The fork carries a palletizing robot's hand. Datum: wrist centre, x forward, z across.

- Behind: a reducer's output face at x = −344, pilot 180, twelve M12 on a 130 circle. Its 220 body reaches back to a flange at −405.
- Between the cheeks: a housing 200 wide, 118 in radius at its back, that turns 118° each way about z.
- Near cheek, seat at z = 123: a reducer with flange 244, spigot 198, sixteen M8 on 222.
- Far cheek, seat at z = −123: a trunnion with flange 190, spigot 140, ten M8 on 166.
- Each cheek: a gear shaft at x = −250 in two 25 × 47 × 12 bearings, starting 84 and 126 out; a 20 mm idler pin at −140; a cover at 166 out.
- On the x axis: a bearing of 80 outside at −335 to −322, and a lid with spigot 152 at −186.

Load 5.6 kN, and 6 kN m peak about z. Grease inside, wet dust outside. 300 a year.

Gear rooms in both cheeks, a bevel room behind them and a stiff fork round the hand make a shape that only a cored casting gives in one piece. I take ductile iron, sand-cast on edge and milled from four sides.

The cheeks stand 208 apart, 4 mm clear of the housing on each side. Their floors are 19 thick under the flanges, enough for through threads of M8. On 19 mm of floor alone, about 260 deep beside the idler, 6 kN m makes some 28 MPa; the rim round the pocket adds to it.

Each pocket is a teardrop round the flange and the gear shaft: radii 126 and 63 on the near side, 98 and 54 on the far side, where the flange is smaller. The bearings for each gear shaft share one bore, so they line up.

Behind, a 22 mm web takes the twelve screws. A skirt with an 18 mm wall reaches back over the reducer's body, with 5 mm of air, and shields its seal.

The model, in build123d:

```python
"""Wrist fork."""

import math
from collections import namedtuple
from functools import cache
from build123d import *

FOREARM_LENGTH = 1025
STOCK = 4  # on cast faces that are machined
LEAD = 0.5  # lead-in chamfer
SNUG = 0.015  # off a bore that holds an outer ring with no circlip, N7; the bearings have C3 clearance
PITCH = {3: 0.5, 4: 0.7, 5: 0.8, 6: 1, 8: 1.25, 10: 1.5, 12: 1.75, 16: 2, 20: 2.5}
CORE = {3: 2.5, 4: 3.3, 5: 4.2, 6: 5, 8: 6.8, 10: 8.5, 12: 10.2, 16: 14, 20: 17.5}
CLEAR = {3: 3.4, 4: 4.5, 5: 5.5, 6: 6.6, 8: 9, 10: 11, 12: 13.5, 16: 17.5, 20: 22, 24: 26}
DRILL_POINT, CUTTER_R = 118, 9


def polar(radius, angle):
    return radius * math.cos(math.radians(angle)), radius * math.sin(math.radians(angle))


def circle_of(pcd, count, start=None):
    """A bolt circle; its first hole lies half a step off the x axis unless start is given."""
    first = 180 / count if start is None else start
    return [polar(pcd / 2, first + 360 * k / count) for k in range(count)]


def corners(x, y):
    return [(x, y), (-x, y), (-x, -y), (x, -y)]


def facing(origin, way, across=None):
    """A plane at origin that looks along way."""
    return Plane(origin, x_dir=across or ((0, 1, 0) if abs(way[0]) > 0.99 else (1, 0, 0)), z_dir=way)


EAST = (1, 0, 0)
WEST = (-1, 0, 0)
DOWN = (0, 0, -1)
ORIGIN = (0, 0, 0)


def outline(points):
    """A face through (x, y) corners; a third number rounds that corner."""
    face = Face(Wire.make_polygon([(*p[:2], 0) for p in points]))
    for x, y, radius in (p for p in points if len(p) == 3):
        face = face.fillet_2d(radius, [min(face.vertices(), key=lambda v: math.hypot(v.X - x, v.Y - y))])
    return face


def turned(points, at=Plane.XY):
    """A solid of revolution about at's z, from (diameter, z) corners; a third number rounds that corner."""
    half = outline([(p[0] / 2, *p[1:]) for p in points])
    return Solid.revolve(Plane.XZ * half, 360, Axis.Z).moved(at.location)


def rod(d, start, end, at=Plane.XY):
    return Solid.make_cylinder(d / 2, abs(end - start), at.offset(min(start, end)))


def prism(points, start, end, at=Plane.XY):
    return Solid.extrude(at.offset(start) * outline(points), at.z_dir * (end - start))


def drop(large, small, length):
    """A teardrop: a circle of radius large at the origin, and one of radius small at x = -length."""
    slope = math.degrees(math.acos((large - small) / length))
    a, b = polar(large, 180 - slope), Vector(-length, 0) + Vector(polar(small, 180 - slope))
    return Wire([Edge.make_three_point_arc((a[0], -a[1]), (large, 0), a), Edge.make_line(a, b),
                 Edge.make_three_point_arc(b, (-length - small, 0), (b.X, -b.Y)), Edge.make_line((b.X, -b.Y), (a[0], -a[1]))])


Pad = namedtuple("Pad", "name at d inner stock points", defaults=(0, STOCK, [(0, 0)]))  # a round face, or a ring
Flat = namedtuple("Flat", "name at wide high stock", defaults=(STOCK,))  # a rectangular face
Seat = namedtuple("Seat", "name at d depth cored points", defaults=(0, [(0, 0)]))  # a bore that fits
Groove = namedtuple("Groove", "name at d width bore")  # for a circlip or an O-ring, below its plane
Tapped = namedtuple("Tapped", "name at points m depth through pitch", defaults=(False, None))
Drilled = namedtuple("Drilled", "name at points d depth sink sink_depth", defaults=(0, 0))  # right through, with a counterbore
Reamed = namedtuple("Reamed", "name at points d depth")
Blind = namedtuple("Blind", "name at points d depth")


def core_of(hole):
    return hole.m - hole.pitch if hole.pitch else CORE[hole.m]


def drilled_depth(hole):
    """To where a hole has its full diameter."""
    if isinstance(hole, Tapped) and not hole.through:
        return hole.depth + 3 * (hole.pitch or PITCH[hole.m])
    return hole.depth + (0.5 if isinstance(hole, Reamed) else 0)


def point_of(d):
    return d / 2 / math.tan(math.radians(DRILL_POINT / 2))


def cutter(cut):
    """What one feature takes away, about its own origin."""
    if isinstance(cut, Pad):
        return turned([(cut.inner, 0), (cut.d, 0), (cut.d, cut.stock + 3), (cut.inner, cut.stock + 3)])
    if isinstance(cut, Flat):
        return prism([(x, y, CUTTER_R) for x, y in corners(cut.wide / 2, cut.high / 2)], 0, cut.stock + 3)
    if isinstance(cut, Seat):
        return turned([(0, -cut.depth), (cut.d, -cut.depth), (cut.d, -LEAD), (cut.d + 2 * LEAD, 0), (cut.d + 2 * LEAD, 1), (0, 1)])
    if isinstance(cut, Groove):
        return rod(cut.d, -cut.width, 0)
    if isinstance(cut, Drilled):
        sink = cut.sink or cut.d
        return turned([(0, -cut.depth - 1), (cut.d, -cut.depth - 1), *([(cut.d, -cut.sink_depth), (sink, -cut.sink_depth)] if cut.sink else []), (sink, 1), (0, 1)])
    if isinstance(cut, Tapped) and cut.through:
        return rod(cut.m, -cut.depth - 1, 1)
    d, small = (cut.m, core_of(cut)) if isinstance(cut, Tapped) else (cut.d, cut.d - 0.25 * isinstance(cut, Reamed))
    deep = drilled_depth(cut)
    return turned([(0, -deep - point_of(small)), (small, -deep), *([(small, -cut.depth), (d, -cut.depth)] if small < d else []), (d, 1), (0, 1)])


def spots(cut, lift=0):
    """The places of a feature's holes, lift above its plane."""
    return [cut.at.location * Pos(x, y, lift) for x, y in getattr(cut, "points", [(0, 0)])]


def cutters(*cuts):
    return [shape.moved(place) for cut in cuts for shape in [cutter(cut)] for place in spots(cut)]


def machined(raw, cuts):
    """The raw piece with its faces, its seats and its holes cut, in this order."""
    with BuildPart() as piece:
        add(raw)
        for kinds in ((Pad, Flat), Seat, (Groove, Tapped, Drilled, Reamed), Blind):
            if tools := cutters(*(cut for cut in cuts if isinstance(cut, kinds))):
                add(tools, mode=Mode.SUBTRACT, clean=False)
    return piece.part


Reducer = namedtuple("Reducer", "ratio rated peak kg out_d body_d flange_d flange_from flange_to length spigot case_pcd case_n case_m out_pcd out_n out_m core_d")
A4_GEAR = Reducer(141, 3200, 7000, 30, 180, 220, 282, 61, 81, 126, 14, 250, 20, 10, 130, 12, 12, 80)
A5_GEAR = Reducer(71, 3200, 6000, 21, 160, 198, 244, 75, 89, 89, 14, 222, 16, 8, 104, 12, 12, 44)
PILOT = 6  # how deep an output face sits in its recess


def case_circle(gear):
    return circle_of(gear.case_pcd, gear.case_n)


def out_circle(gear):
    return circle_of(gear.out_pcd, gear.out_n)


NOSE = 600
SEAM = NOSE - FOREARM_LENGTH
A4_OUTPUT = SEAM + A4_GEAR.flange_to
FORK_BACK, FORK_WEB, FORK_GAP, CROTCH, CROTCH_BORE = SEAM + 36, 22, 104, -186, 152
CROSS_X, IDLER_X = -250, -140  # the gear train in each cheek
CHEEK_SEAT, CHEEK_BOSS, CHEEK_RIM = 123, 144, 166
FORK_ROWS = [(-CHEEK_RIM - STOCK, 117, 73), (-140, 120, 88), (-FORK_GAP, 122, 102), (-55, 128, 117), (0, 138, 125), (55, 147, 126), (FORK_GAP, 150, 119), (140, 149, 103),
             (CHEEK_RIM + STOCK, 145, 82)]
Cheek = namedtuple("Cheek", "side large small flange spigot screws")
NEAR = Cheek(Plane.XY, 126, 63, A5_GEAR.flange_d, A5_GEAR.body_d, case_circle(A5_GEAR))
FAR = Cheek(facing(ORIGIN, DOWN), 98, 54, 190, 140, circle_of(166, 10))
CHEEKS, COVER_RIM = (NEAR, FAR), 18
CROSS_BEARINGS = (84, 126)  # where each of the two starts
SMALL_BEARING = (25, 47, 12)  # 6005
BORE_CLIP = (49.5, 1.85)  # groove for DIN 472, 47
CROTCH_FACE = facing((CROTCH, 0, 0), EAST)
WEB_FACE = facing((A4_OUTPUT + FORK_WEB, 0, 0), EAST)
FORK_A4 = Drilled("A4 reducer screws", WEB_FACE.offset(STOCK), out_circle(A4_GEAR), CLEAR[A4_GEAR.out_m], FORK_WEB + STOCK, 20, STOCK)
FORK_LID = Tapped("gear lid screws", CROTCH_FACE, circle_of(168, 6, 0), 6, 11)


def in_cheek(cheek, x, z):
    return Plane(cheek.side.location * Pos(x, 0, z))


def cover_screws(cheek):
    """Twelve places at even steps along the middle of a cheek's rim."""
    rim = drop(cheek.large + COVER_RIM / 2, cheek.small + COVER_RIM / 2, -CROSS_X)
    first = rim.param_at_point((cheek.large + COVER_RIM / 2, 0, 0))
    return [(round(p.X, 1), round(p.Y, 1)) for p in (rim.position_at((first + k / 12) % 1) for k in range(12))]


FORK_SEATS = [Tapped("flange screws", cheek.side.offset(CHEEK_SEAT), cheek.screws, 8, CHEEK_SEAT - FORK_GAP, True) for cheek in CHEEKS]
FORK_COVERS = [Tapped("cover screws", cheek.side.offset(CHEEK_RIM), cover_screws(cheek), 6, 12) for cheek in CHEEKS]
FORK_CUTS = [
    Seat("A4 pilot", facing((A4_OUTPUT - PILOT, 0, 0), WEST), A4_GEAR.out_d, PILOT, 72),
    Pad("lid face", CROTCH_FACE, 186, CROTCH_BORE - 16),
    Seat("lid spigot", CROTCH_FACE, CROTCH_BORE, 16, CROTCH_BORE - 2 * STOCK),
    FORK_LID,
    Pad("bearing face", WEB_FACE, 98, 60),
    Seat("A5 pinion bearing", WEB_FACE, 80 - SNUG, 13, 72),
    FORK_A4,
    *[cut for cheek, seats, covers in zip(CHEEKS, FORK_SEATS, FORK_COVERS) for cut in (
        Flat("cover face", in_cheek(cheek, -92, CHEEK_RIM), 496, 310),
        Pad("flange seat", seats.at, cheek.flange + 2, cheek.spigot - 16),
        Seat("spigot", seats.at, cheek.spigot, CHEEK_SEAT - FORK_GAP + 1, cheek.spigot - 2 * STOCK),
        Pad("idler boss", in_cheek(cheek, IDLER_X, CHEEK_BOSS), 34),
        Pad("bearing boss", in_cheek(cheek, CROSS_X, CHEEK_BOSS - 1), 74),
        Seat("cross shaft bearings", in_cheek(cheek, CROSS_X, CHEEK_BOSS - 1), SMALL_BEARING[1], CHEEK_BOSS - 1 - CROSS_BEARINGS[0], 40),
        Groove("circlip", in_cheek(cheek, CROSS_X, CROSS_BEARINGS[1] + SMALL_BEARING[2] + BORE_CLIP[1]), *BORE_CLIP, SMALL_BEARING[1]),
        Reamed("idler pin", in_cheek(cheek, IDLER_X, CHEEK_BOSS), [(0, 0)], 20, 23),
        seats, covers)],
]


@cache
def fork_outside():
    with BuildPart() as outside:
        add(Solid.make_loft([Pos(0, 0, z) * drop(large, small, -CROSS_X) for z, large, small in FORK_ROWS]))
        add(turned([(0, FORK_BACK), (266, FORK_BACK, 5), (272, -310, 200), (256, CROTCH + 10), (0, CROTCH + 10)], Plane.YZ))
    return outside.part


@cache
def fork_room():
    front = CROTCH + STOCK
    web = A4_OUTPUT + FORK_WEB + STOCK
    with BuildPart() as room:
        add(turned([(0, FORK_BACK - 50), (A4_GEAR.body_d + 10, FORK_BACK - 50), (A4_GEAR.body_d + 10, A4_OUTPUT - PILOT, 4), (72, A4_OUTPUT - PILOT), (72, web), (146, web),
                    (156, web - 3), (212, web - 3, 14),
                    (212, CROTCH - 24, 10), (CROTCH_BORE - 2 * STOCK, CROTCH - 14), (CROTCH_BORE - 2 * STOCK, front + 5), (0, front + 5)], Plane.YZ))
        for cheek in CHEEKS:
            add(Solid.extrude(cheek.side.offset(CHEEK_SEAT + STOCK) * Face(drop(cheek.large, cheek.small, -CROSS_X)), cheek.side.z_dir * 90))
            add(rod(68, CROSS_BEARINGS[0] - 3, CHEEK_BOSS + 3, in_cheek(cheek, CROSS_X, 0)), mode=Mode.SUBTRACT)
            add(rod(31, CHEEK_SEAT - 6, CHEEK_BOSS + STOCK, in_cheek(cheek, IDLER_X, 0)), mode=Mode.SUBTRACT)
            add(rod(40, 60, 160, in_cheek(cheek, CROSS_X, 0)))
            add(rod(cheek.spigot - 2 * STOCK, 90, 140, cheek.side))
        # the gap that the swing housing moves in
        add(prism([(200, -190), (-236, -190), (front - 4, -102), (front, -94), (front, 94), (front - 4, 102), (-236, 190), (200, 190)], -FORK_GAP, FORK_GAP))
    return room.part


with BuildPart() as fork:
    add(fork_outside())
    add(fork_room(), mode=Mode.SUBTRACT)

result = machined(fork.part, FORK_CUTS)
```
